This is the lowest structural part of a small four-rotor camera aircraft. It clamps four rotor arms from below and carries the nose. 1,500 a year, for outdoor use.

Positions are in mm, x to the tail, each mirrored about y = 0.

- M3 screws into standoffs: (−54.5, 14.5), (−8.5, 14.5), (39, 12).
- M3 screws through the arm roots: (−55.8, 22.8), (−21, 23.5), (−3.9, 26.4).
- M3 board screws: 30.5 mm square, centred on x = −31.5.
- M2 screws into the nose frame: (−90, 13.2), (−71, 13.2). A locating peg of 2.2 mm: (−100, 13.2).
- A radio receiver, 18 × 11 mm, centred on (−70, 0), goes in from below.
- A driver must reach M2 heads, 4 mm wide, above the plate at (6.25, 12.75) and (31.75, 12.75).
- Each rotor lifts with 12 N, at (−68.5, 85) and (66, 83).
- Low cost matters more than the last gram.

The part is flat, with many holes and no features in height, so it is routed from sheet. Phenolic laminate keeps the cost down. It is less stiff than carbon, which I accept. The sheet is 2.5 mm thick.

The outline follows the screws: lobes reach out under the arm roots, and the nose is 32.4 mm wide, which leaves 1.85 mm beside the M2 holes. Between x = 2 and 28 it narrows to 19 mm. That uncovers the front pair of M2 heads; two 5 mm notches uncover the rear pair.

A window of 21 × 13 mm lets the receiver in with 2 mm in front, 1 mm behind and 1 mm at each side. More windows lighten the middle and the lobes. The outline's corners and the windows have a radius of 1.5 mm, so a round cutter can follow them. Holes are 3.3 mm for M3 and 2.3 mm for M2 and the peg.

The part in build123d (millimetres):

```python
"""Bottom plate."""

from build123d import *

BOTTOM_T = 2.5
M2_CLEAR = 2.3
M3_CLEAR = 3.3
FRONT_MOTOR, FRONT_HEADING = Vector(-68.5, -85), 78.5
REAR_MOTOR, REAR_HEADING = Vector(66, -83), 141


def on_strut(motor, heading, along, aside=0, z=0):
    """A point so far along a left strut from its motor, and so far to the left of that way."""
    return motor + Vector(along, aside, z).rotate(Axis.Z, heading)


STACK_X, STACK_PITCH = -31.5, 30.5  # standard stack pattern
FRONT_POST, MIDDLE_POST, REAR_POST = Vector(-54.5, -14.5), Vector(-8.5, -14.5), Vector(39, -12)
FRONT_STACK, REAR_STACK = (Vector(STACK_X + way * STACK_PITCH / 2, -STACK_PITCH / 2) for way in (-1, 1))
FRONT_ROOT_AT, REAR_ROOT_AT = 63.5, 90
FRONT_ROOT, REAR_ROOT = on_strut(FRONT_MOTOR, FRONT_HEADING, FRONT_ROOT_AT), on_strut(REAR_MOTOR, REAR_HEADING, REAR_ROOT_AT)
BRACE_ROOT = Vector(-21, -23.5)  # the front arm's second root screw
POSTS, STACK_SCREWS, ROOT_SCREWS = [FRONT_POST, MIDDLE_POST, REAR_POST], [FRONT_STACK, REAR_STACK], [FRONT_ROOT, REAR_ROOT, BRACE_ROOT]
PLATE_R = 1.5
BOTTOM_OUTLINE = [(-104, -16.2), (-63, -16.2), (-59.5, -19), (-62.5, -33), (-55, -34.5), (-26, -29.5), (-8, -29), (-2, -33.6), (3.4, -26.8), (-3, -21.5), (-3, -14), (2, -9.5), (28, -9.5), (35, -17.5), (43.4, -17.5)]
BOTTOM_SIDE_WINDOW = [(-49.5, -21.5), (-51, -30), (-26, -25.8), (-26, -21.5)]
BOTTOM_WINDOWS = [[(-81, -6.5), (-60, -6.5)], [(-42, -3), (-36, -9), (-30, -9), (-26, -3)], [(2, -2), (6, -5), (26, -5), (30, -2)]]  # the control receiver goes in through the first
DRIVER_NOTCH_D = 5  # the driver reaches the rear pair of M2 heads above the plate
CHEEK_Y = 11.2
CHEEK_T = 4
CHEEK_SCREW_Y = CHEEK_Y + CHEEK_T / 2
CHEEK_FOOT_X = (-90, -71)
BUMPER_PEG = Vector(-100, -CHEEK_SCREW_Y)
VTX_X = 19
VTX_PITCH = 25.5


def whole(half):
    """A symmetric outline from its left half."""
    return [*half, *[(x, -y) for x, y in reversed(half) if y]]


def both(points):
    return [Vector(p.X, way * p.Y, p.Z) for p in points for way in (1, -1)]


def outline(points, radius=0):
    with BuildSketch(mode=Mode.PRIVATE) as sketch:
        with BuildLine():
            area = sum(a[0] * b[1] - a[1] * b[0] for a, b in zip(points, [*points[1:], points[0]]))
            Polyline(*(points if area > 0 else points[::-1]), close=True)
        make_face()
        if radius:
            fillet(sketch.vertices(), radius)
    return sketch.sketch


VTX_SCREWS = both([Vector(VTX_X + way * VTX_PITCH / 2, -VTX_PITCH / 2) for way in (-1, 1)])
CHEEK_FOOT_SCREWS = both([Vector(x, -CHEEK_SCREW_Y) for x in CHEEK_FOOT_X])

with BuildPart() as plate:
    with BuildSketch():
        add(outline(whole(BOTTOM_OUTLINE), PLATE_R))
        for way in (1, -1):
            add(outline([(x, way * y) for x, y in BOTTOM_SIDE_WINDOW], PLATE_R), mode=Mode.SUBTRACT)
        for window in BOTTOM_WINDOWS:
            add(outline(whole(window), PLATE_R), mode=Mode.SUBTRACT)
        with Locations(*VTX_SCREWS[2:]):
            Circle(DRIVER_NOTCH_D / 2, mode=Mode.SUBTRACT)
    extrude(amount=BOTTOM_T)
    with Locations(*both(POSTS + STACK_SCREWS + ROOT_SCREWS)):
        Hole(M3_CLEAR / 2)
    with Locations(*CHEEK_FOOT_SCREWS, *both([BUMPER_PEG])):
        Hole(M2_CLEAR / 2)

result = plate.part
```
